Cats will paw at this camera and owners will wipe it wet, so its front needs a tough cover. Take the flat front of the camera head as datum, 77.6 mm across, with heights measured from the head's middle. The lens barrel is 14 mm across, stands 15 mm above the middle and ends 13 mm out; its domed glass ends 15.4 mm out and sees 210 degrees. A fill light, 9 mm across, lies 2 mm below the middle and ends 8 mm out. Both are sealed in the head behind. A flat gasket, 77 mm outside, 69 mm inside and 1.3 mm thick, goes between head and cover and wants about a quarter of squeeze. From inside the head come two 2.2 mm thread-forming screws, 22 mm to each side and 6 mm up. One per camera, 60,000 a year.

I mould the cover in black polycarbonate, 2 mm thick at the nose and 3.35 at the rim, because it takes knocks that would crack a more brittle plastic.

A flat disc would leave the lens standing out like a peg. The cover starts as a 77 mm disc and swells to a nose round the lens, which ends in a flat 20 mm across, 12.5 mm out. The barrel comes through a 14.4 mm hole, and the light shines through one of 9.3 from 2.5 mm below the surface.

The lens sees 105° to each side of its axis, so the nose stays low. One that leaned 11° over the lens, with its upper edge 1.8 mm in front of the glass, would cut that to about 92° at the sides and 81° above. From its flat the nose falls back to the disc, by about 16° toward the light and the screws and more steeply above them. Only the disc's lower edge stays in the picture, by 1.4°. The glass stands 2.9 mm proud, which so wide a view needs.

Both holes are open to the hollow behind, and the gasket keeps in what a wet cloth pushes through them. It drains through a 5 mm hole in the front, 32 mm below the middle, whose lower edge is level with the gasket's inside. Water would cling in a 2 mm hole and shut it. The hollow is only 1.7 mm deep there, so the last drops cling behind the hole until they dry, well below both seals.

The gasket's squeeze should not depend on how hard someone turns the screws. The two screw bosses reach 1 mm past the rim and land on the head, so the gasket is always pressed from 1.3 to 1.0 mm. The screws come from behind into blind holes, and the front stays clean. The mould parts at the rim, where the gate is also placed.

CAD program (build123d, mm):

```python
"""Camera face. The origin is the middle of the head, whose flat front lies at x = -27; X points rearward, Z up."""

from functools import cache
from math import radians, tan
from build123d import *

THIN_WALL = 2
DRAFT, LEAST_DRAFT = 0.7, 0.55
LEAN, LEAST_LEAN = tan(radians(DRAFT)), tan(radians(LEAST_DRAFT))
FORE = (-1, 0, 0)
LEFT = (0, 1, 0)
TINY = (2.2, 1.7, 2.5, 4.6)
FACE_R = 38.5
FACE_X = -28
LENS_Z = 15
LIGHT_Z = -2
DRAIN_Z = -32
FACE_SCREWS = [(22, 6), (-22, 6)]


def cut(*tools):
    add(list(tools), mode=Mode.SUBTRACT)


def rod(at, way, d, length):
    return Solid.make_cylinder(d / 2, length, Plane(at, z_dir=way))


def cone(at, way, d0, d1, length):
    return Solid.make_cone(d0 / 2, d1 / 2, length, Plane(at, z_dir=way))


def peg(tip, way, d, length):
    """A drafted boss, d across at its tip, that grows along way to its root."""
    return cone(tip, way, d, d + 2 * length * LEAN, length)


def pilot(at, way, screw, depth):
    """The cored hole for a thread-forming screw, with its lead-in."""
    d = screw[1] + 0.05
    return cone(at, way, d, d - 2 * depth * LEAST_LEAN, depth).fuse(cone(at, way, d + 0.8, d - 0.2, 0.5))


@cache
def face_body(t=0.0):
    """The black face: a disc that swells to a low nose round the lens. Straight flanks keep it under the view of 210 degrees."""
    rings = [(FACE_X + t, 0, FACE_R - t * 1.5, 0), (FACE_X - 1.5 + t * 0.6, 0, FACE_R - 0.2 - t * 1.6, 0), (FACE_X - 6 + t * 0.9, 6, 27.5 - t * 0.8, 4), (FACE_X - 11.5 + t, LENS_Z, 10 - t * 0.2, 0)]
    wires = [Wire.make_circle(r, Plane((x, 0, z), LEFT, Vector(FORE).rotate(Axis.Y, -tilt))) for x, z, r, tilt in rings]
    return Solid.make_loft(wires[:2], ruled=True).fuse(Solid.make_loft(wires[1:], ruled=True))


with BuildPart() as face:
    add(face_body())
    cut(face_body(THIN_WALL))
    add([peg((FACE_X + 1, y, z), FORE, TINY[3], 16) & face_body(1) for y, z in FACE_SCREWS])
    cut(*[pilot((FACE_X + 1, y, z), FORE, TINY, 6) for y, z in FACE_SCREWS])
    cut(rod((FACE_X, 0, LENS_Z), FORE, 14.4, 20), rod((FACE_X, 0, LIGHT_Z), FORE, 9.3, 20))
    cut(rod((FACE_X, 0, DRAIN_Z), FORE, 5, 20))  # drains the hollow, down to the gasket's inside

result = face.part
```
